This is the body of a carriage that ties a machine table to an open linear bearing, 28 mm outside and 37 mm long, on a fixed shaft. Measured from the shaft's axis, the table rests 20 mm above, within 0.05 mm, on four M5 screws 32 mm across by 30 mm along that enter 10 mm. The bearing needs an H7 seat. At its mid-length an M5 × 6 dog-point screw pins it from above, and an M6 × 6 screw squeezes it from one side at axis height. A rubber seal 3.4 mm thick is pressed into the same bore at each end. Below, the shaft's support is 8 mm wide at 7 mm under the axis and 11 mm wide at 11 mm under it, and bolt heads reach up to 16 mm under it. The carriage bears 766 N down or sideways, or 383 N of lift, in a width of 50 mm. 40,000 are made a year.

Flanks, mouth and top channel all run straight through, so the body is extruded in 6063-T6 and sawn to 45 mm: the bearing plus 4 mm at each end for a seal. The table lands are milled first and the 28 mm bore is placed from them, because their distance sets the table's height.

The mouth is 20 mm wide. The bore thus wraps 269° of the bearing and holds it against lift, while the support passes with over 4 mm to spare at each side. The underside stops 11 mm below the axis, 5 mm above the bolt heads.

Walls follow the screws: 5 mm above the bore for the M5 and 7 mm at the side for the M6. The top screw ends flush with the floor of a channel 1 mm deep, so it stays clear of the table. The four table threads are 12 mm deep; their drilled ends come within 1 mm of the bore, so that depth needs watching. Chamfers of 0.4 mm lead in the bearing and seals.

The model, in FreeCAD:

```python
"""Housing."""

import math

import FreeCAD as App
import Part
from FreeCAD import Vector

SHAFT_D = 16
CORNER_R = 0.5  # of the extruded section
M5 = 5
M5_CORE = 4.2
M5_SINK = 6
M6 = 6
M6_SINK = 7
BLOCK_L, BLOCK_W, BLOCK_H, BLOCK_TOP = 45, 45, 31, 20
WAIST_W, BAND_H, MOUTH_W = 42, 9, 20
CHANNEL_W, CHANNEL_FLOOR_W, CHANNEL_DEPTH = 22, 19, 1
MOUNT_ALONG, MOUNT_ACROSS = 30, 32
MOUNT_TAP_DEPTH, MOUNT_DRILL_DEPTH = 12, 14.4
BORE_CHAMFER, TOP_CHAMFER = 0.4, 0.7
BUSH_D = 28


def rounded_face(points, radius):
    """Polygon with every corner rounded."""
    arcs = []
    for i, corner in enumerate(points):
        u = (points[i - 1] - corner).normalize()
        v = (points[(i + 1) % len(points)] - corner).normalize()
        half = u.getAngle(v) / 2
        reach = radius / math.tan(half)
        middle = corner + (u + v).normalize() * (radius / math.sin(half) - radius)
        arcs.append((corner + u * reach, middle, corner + v * reach))
    edges = []
    for i, (start, middle, end) in enumerate(arcs):
        edges.append(Part.Arc(start, middle, end).toShape())
        edges.append(Part.makeLine(end, arcs[(i + 1) % len(arcs)][0]))
    return Part.Face(Part.Wire(edges))


def housing_section(bore=BUSH_D, stock=0):
    """As finished; as extruded it has a smaller bore, and stock on the two lands."""
    bottom, band, floor = BLOCK_TOP - BLOCK_H, BLOCK_TOP - BAND_H, BLOCK_TOP - CHANNEL_DEPTH
    flank = (CHANNEL_W - CHANNEL_FLOOR_W) / 2 / CHANNEL_DEPTH
    half = [(MOUTH_W / 2, 0), (MOUTH_W / 2, bottom),
            (WAIST_W / 2, bottom), (WAIST_W / 2, band - (BLOCK_W - WAIST_W) / 2), (BLOCK_W / 2, band),
            (BLOCK_W / 2, BLOCK_TOP - TOP_CHAMFER), (BLOCK_W / 2 - TOP_CHAMFER - stock, BLOCK_TOP + stock),
            (CHANNEL_W / 2 + stock * flank, BLOCK_TOP + stock), (CHANNEL_FLOOR_W / 2, floor)]
    points = [Vector(0, y, z) for y, z in half] + [Vector(0, -y, z) for y, z in reversed(half)]
    circle = Part.makeCircle(bore / 2, Vector(0, 0, 0), Vector(1, 0, 0))
    circle = circle.rotated(Vector(0, 0, 0), Vector(1, 0, 0), 180)  # its seam falls in the mouth
    return rounded_face(points, CORNER_R).cut(Part.Face(Part.Wire(circle))).Faces[0]


def countersunk_hole(position, direction, diameter, sink, depth):
    """Tools for a hole with a 90 degree countersink."""
    return [Part.makeCylinder(diameter / 2, depth, position, direction),
            Part.makeCone(sink / 2, diameter / 2, (sink - diameter) / 2, position, direction)]


section = housing_section().translated(Vector(-BLOCK_L / 2, 0, 0))
housing = section.extrude(Vector(BLOCK_L, 0, 0))

tools = []
lead_in_r = BUSH_D / 2 + BORE_CHAMFER
for s in (1, -1):
    # lead-in for bush and seals
    tools.append(Part.makeCone(lead_in_r, SHAFT_D / 2, lead_in_r - SHAFT_D / 2,
                               Vector(s * BLOCK_L / 2, 0, 0), Vector(-s, 0, 0)))

down = Vector(0, 0, -1)
for x in (-MOUNT_ALONG / 2, MOUNT_ALONG / 2):
    for y in (-MOUNT_ACROSS / 2, MOUNT_ACROSS / 2):
        position = Vector(x, y, BLOCK_TOP)
        tools += countersunk_hole(position, down, M5, M5_SINK, MOUNT_TAP_DEPTH)
        tools.append(Part.makeCylinder(M5_CORE / 2, MOUNT_DRILL_DEPTH, position, down))

# the lock screw pins the sleeve
tools += countersunk_hole(Vector(0, 0, BLOCK_TOP - CHANNEL_DEPTH), down, M5, M5_SINK, BLOCK_TOP)
# the play screw squeezes it
tools += countersunk_hole(Vector(0, WAIST_W / 2, 0), Vector(0, -1, 0), M6, M6_SINK, WAIST_W / 2)

for tool in tools:
    housing = housing.cut(tool)

result = housing
Part.show(result)
```
